Please carry a water cannon's recoil down into a robot's hull, over the pipe that feeds it. Origin: the cannon's axis at the hull lid's top; x sideways, y astern.

The cannon's stainless flange, 196 across, has its underside at z 167. A 101.6 mm elbow hangs from it and turns astern, with its pipe at z 78; a welding torch must get round its top. The hull offers M8 threads under the lid at x ±229, y ±52 and ±156. The hood's walls stand at x ±254.

Also passing the flange's level are two upright 12 mm tubes at x 0, y ±120, which want holding; a 7 mm cable at x -62, y -118; and a pressure transmitter at x 74, turned in with a socket on its 22 mm hexagon.

The recoil is 3.6 kN at 50 degrees elevation, up to 45 degrees to either side, at z 485. Everything is wet. Yearly need: 120.

One folded strip of 6 mm stainless 304 spans the pipe and welds to the stainless flange; no tool is needed for 120 a year. The top is 208 by 240 mm between the fold lines; the bends leave 198 mm of its width flat, just enough for the 196 mm flange. The legs splay to feet 380 long, so four screws fit along each side, and front and rear stay open for the pipe.

With the jet straight ahead, 3.6 × cos 50 = 2.3 kN at z 485 puts 2.3 × 485 × 156 / (4 × (156² + 52²)) = 1.6 kN on each end screw, and the downward push adds 0.3. Over the 29 mm from screw line to fold that bends the last 86 mm of foot with about 56 N m, or 110 MPa. A jet to the side loads it about as much.

The 131.6 mm opening leaves 15 mm round the elbow for the torch. A 32 mm bay in its edge admits the transmitter's socket. The 240 mm length puts the top's edges on the tubes' centres, so half-round notches hold them for welding; a larger notch passes the cable.

The part in FreeCAD (millimetres):

```python
"""Monitor bridge. It leads the jet's recoil from the riser flange into the hull's rim.
The program's origin lies 186 astern of the cannon's axis and 403 below the lid's top."""

import math

import FreeCAD as App
import Part
from FreeCAD import Vector

SIDES = (1, -1)  # left, right
UP = Vector(0, 0, 1)
DOWN = Vector(0, 0, -1)
HULL_TOP = 385
RIM_T = 12
GASKET_GAP = 3
LID_T = 3
RIM_TOP = HULL_TOP + RIM_T
LID_TOP = RIM_TOP + GASKET_GAP + LID_T
LID_SCREW_X, LID_SCREW_PITCH = 229, 104
LID_SCREWS = [(s * LID_SCREW_X, -550 + LID_SCREW_PITCH * k) for s in SIDES for k in range(11)] + [(s * x, y) for s in SIDES for x in (57, 170) for y in (-611, 529)]
MONITOR_Y = -186
FLANGE_Z = 592
FLANGE_T = 22
PIPE_D = 101.6
TAP_X = 74
SPRAY_D = 12
SPRAY_Y = 120
SPRAY_RISE = 41
SPRAYS = {"Front spray pipe": (-135, MONITOR_Y - SPRAY_Y, 576), "Rear spray pipe": (-115, MONITOR_Y + SPRAY_Y, 592)}  # the upright tubes: the second and third figures are y and z of the top; the first isn't used here
BRACKET_T = 6
BRACKET_BEND = 9
BRIDGE_L = 2 * SPRAY_Y
BRIDGE_FOOT_L = 380
BRIDGE_LINE = [(250, BRIDGE_FOOT_L, LID_TOP), (200, BRIDGE_FOOT_L, LID_TOP), (104, BRIDGE_L, FLANGE_Z - FLANGE_T - BRACKET_T)]  # x, length, z of the left half
BRIDGE_SCREWS = [p for p in LID_SCREWS if abs(p[1] - MONITOR_Y) < BRIDGE_FOOT_L / 2]
DECK_GLAND = (-62, -304)


def rod(at, along, d, length):
    return Part.makeCylinder(d / 2, length, Vector(*at), along)


def set_back(a, b, distance):
    """The line across the sheet (x, length, z) that lies a distance from a towards b."""
    share = distance / math.hypot(b[0] - a[0], b[2] - a[2])
    return [p + (q - p) * share for p, q in zip(a, b)]


def panel(a, b):
    """A flat face between two lines across the sheet (x, length, z)."""
    corners = [Vector(x, MONITOR_Y + s * length / 2, z) for (x, length, z), s in ((a, -1), (a, 1), (b, 1), (b, -1))]
    return Part.Face(Part.makePolygon(corners + corners[:1]))


def bend(x, length, z, axis_z, angle):
    """A bend that starts from level sheet at x, with z at the sheet's underside."""
    root = panel((x, length, z), (x, length, z + BRACKET_T))
    return root.revolve(Vector(x, MONITOR_Y, axis_z), Vector(0, 1, 0), math.degrees(angle))


# The lines run along the underside of the sheet. Each flat stops where its bend starts.
rim, knee, brow = BRIDGE_LINE
slope = math.atan2(brow[2] - knee[2], knee[0] - brow[0])
knee_back = (BRACKET_BEND + BRACKET_T) * math.tan(slope / 2)
brow_back = BRACKET_BEND * math.tan(slope / 2)
foot_end = set_back(knee, rim, knee_back)
leg_bottom = set_back(knee, brow, knee_back)
leg_top = set_back(brow, knee, brow_back)
deck_x = brow[0] - brow_back

foot = panel(rim, foot_end).extrude(UP * BRACKET_T)
leg = panel(leg_bottom, leg_top).extrude(Vector(math.sin(slope), 0, math.cos(slope)) * BRACKET_T)
deck = panel((deck_x, BRIDGE_L, brow[2]), (-deck_x, BRIDGE_L, brow[2])).extrude(UP * BRACKET_T)
knee_bend = bend(foot_end[0], leg_bottom[1], LID_TOP, LID_TOP + BRACKET_T + BRACKET_BEND, slope)
brow_bend = bend(deck_x, BRIDGE_L, brow[2], brow[2] - BRACKET_BEND, slope)

left = [foot, knee_bend, leg, brow_bend]
right = [s.mirror(Vector(0, 0, 0), Vector(1, 0, 0)) for s in left]
bridge = deck.multiFuse(left + right).removeSplitter()

holes = [
    rod((0, MONITOR_Y, LID_TOP), UP, PIPE_D + 30, FLANGE_Z),  # room for the torch round the elbow
    rod((*DECK_GLAND, FLANGE_Z), DOWN, 30, 2 * FLANGE_T),  # the monitor's cable passes here
    rod((TAP_X, MONITOR_Y, FLANGE_Z), DOWN, 32, 2 * FLANGE_T),  # room for a socket on the transmitter
]
for _, y, top in SPRAYS.values():
    holes.append(rod((0, y, top), DOWN, SPRAY_D + 0.1, SPRAY_RISE))
for x, y in BRIDGE_SCREWS:
    holes.append(rod((x, y, LID_TOP), UP, 10, BRACKET_T))
for hole in holes:
    bridge = bridge.cut(hole)

result = bridge.removeSplitter()
Part.show(result)
```
